The front ring of a sealed LED work lamp on an indoor robot: it holds the glass, presses its seal, and takes the knocks.

Distances run forward from the shoulder of the lamp's head.

- Head: 70 mm across at the shoulder. In front of it is an M66 x 1.5 outside thread, from 4 to 17 mm. Then comes a nose 62.4 across, whose face at 21.4 mm presses on the back of the glass.
- Glass: 62 mm across, 4 thick.
- O-ring: 58 x 2, in front of the glass; squeeze about a fifth.
- The thread is set with sealant.
- The reflector opens to 52 mm and must not be shaded.
- A moving track passes close by: stay within 78 mm across.
- The lamp is opened by hand to change the module. Dust and occasional knocks.
- Forty a year.

Squeeze must not depend on how hard someone turns the ring. So the bezel runs up against the head's shoulder, and the sizes do the rest: it is 30 mm long with a 3 mm lip, which puts the lip's inner face at 27 mm. Less the nose at 21.4 and the 4 mm glass, the O-ring has 1.6 mm, a fifth less than its 2. It seals the glass to the bezel only; the sealant keeps dust from coming in along the thread. It must be a kind that stays soft, so that the ring still opens by hand, and is renewed at each change of module.

I turn it from 6061 bar, 74 mm across. That leaves 4 mm of wall outside the thread and 2 mm to the room's limit on each side. The lip opens to 56 mm, 2 mm clear of the reflector all round, and still covers the ring and the rim of the glass. The seat is 62.6 mm, so that the glass drops in and can expand.

A 4 mm relief between seat and thread gives the threading tool its run-out. The outer front edge has a 1.5 mm chamfer against knocks. Clear anodising protects the surface.

CAD program (build123d, mm):

```python
"""Lamp bezel. z = 0 at its front face; z runs back to the head's shoulder, at z = 30."""

from build123d import *

BEZEL_D = 74
BEZEL_L = 30
BEZEL_THREAD = 66
GLASS_D = 62
LIP_T = 3
MODULE_D = 56


def half_section(*corners):
    """The half section of a round piece from (diameter, z) corners; a third number is the corner's chamfer."""
    spots, points = [Vector(c[0] / 2, c[1]) for c in corners], []
    for i, (corner, here) in enumerate(zip(corners, spots)):
        near = (spots[i - 1], spots[(i + 1) % len(spots)])
        points += [here + (p - here).normalized() * corner[2] for p in near] if len(corner) > 2 else [here]
    with BuildSketch(Plane.XZ) as section:
        with BuildLine():
            Polyline(*[p for p, q in zip(points, points[1:] + points) if (p - q).length > 1e-6], close=True)
        make_face()
    return section.sketch


with BuildPart() as part:
    revolve(half_section((MODULE_D, 0, 1), (BEZEL_D, 0, 1.5), (BEZEL_D, BEZEL_L, 0.5), (BEZEL_THREAD, BEZEL_L), (BEZEL_THREAD, 13), (BEZEL_THREAD + 0.5, 13), (BEZEL_THREAD + 0.5, 9),
                         (GLASS_D + 0.6, 9), (GLASS_D + 0.6, LIP_T), (MODULE_D, LIP_T)), Axis.Z)

result = part.part
```
